A paint case that opens into an easel needs a wall at its hinge end, on which it also stands between trips. The side walls are 230 mm apart and 110 mm high, with end rebates 10 mm wide and 6 mm deep; two 3 mm floors enter 2.8 mm, with undersides 4 and 78 mm above the wall's lower edge. Two hinges centred 87 mm either side of the middle each bring up to 80 N, inwards or upwards, on three 2.2 x 6.5 mm screws (two at 5 mm below the top edge, 10 mm apart, one central at 27.5 mm below), and four feet take the same screw 114.5 mm either side of the middle, two 9.5 mm up the outer face and two in the lower edge; we need 20,000 a year for use in damp and heated rooms.

Beech holds small screws well, and this wall is mostly a seat for screws. It is a planed board 242 x 110 x 10 mm: 230 mm between the side walls plus 6 mm into each rebate. The grain runs along the 242 mm, as it does along the side walls, so all the walls change height together with the seasons.

Two grooves, 3.2 mm wide and 3 mm deep, take the floors and are cut right through, since the side walls cover their ends.

All screws get 1.6 mm pilot holes 6.2 mm deep, drilled in a jig, which leaves 3.8 mm of wood behind those in the face. The lower hinge screws lie just above the upper floor's groove. The foot holes in the lower edge stop at 6.2 mm, short of those in the face, whose edge starts at 8.7 mm.

CAD program (FreeCAD, mm):

```python
"""End wall."""

import FreeCAD as App
import Part
from FreeCAD import Vector

SIDES = (-1, 1)
WIDTH, HEIGHT = 250, 110
WALL, LIP = 10, 4  # a rebate leaves a lip
PLY, GROOVE, FIT = 3, 3, 0.2  # plywood, depth and play of its grooves
BOTTOM_Z, FLOOR_Z = 4, 78  # undersides of the bottom and the upper floor
END_L = WIDTH - 2 * LIP
HINGE_X = 87
HINGE_SCREWS = [(-5, -5), (5, -5), (0, -27.5)]
FOOT_X = 114.5
END_FOOT_Z = 9.5
PILOT = (1.6, 6.2)
# boards lie flat: grain along x, outer face on z = 0


def groove(y, width, face, depth):
    """A cut along the grain in a board's inner face."""
    return Part.makeBox(2 * END_L, width, depth, Vector(-END_L, y, face - depth))


def pilots(points, direction, depth):
    """Blind holes for wood screws."""
    return [Part.makeCylinder(PILOT[0] / 2, depth, p, direction) for p in points]


wall = Part.makeBox(END_L, HEIGHT, WALL, Vector(-END_L / 2, 0, 0))
for z in (BOTTOM_Z, FLOOR_Z):
    wall = wall.cut(groove(z, PLY + FIT, WALL, GROOVE))

hinge_points = [
    Vector(s * HINGE_X + x, HEIGHT + y, 0) for s in SIDES for x, y in HINGE_SCREWS
]
foot_points = [Vector(s * FOOT_X, END_FOOT_Z, 0) for s in SIDES]
edge_points = [Vector(s * FOOT_X, 0, WALL / 2) for s in SIDES]
wall = wall.cut(
    pilots(hinge_points, Vector(0, 0, 1), PILOT[1])
    + pilots(foot_points, Vector(0, 0, 1), PILOT[1])
    + pilots(edge_points, Vector(0, 1, 0), PILOT[1])  # into the lower edge, along +y
)

result = wall
Part.show(result)
```
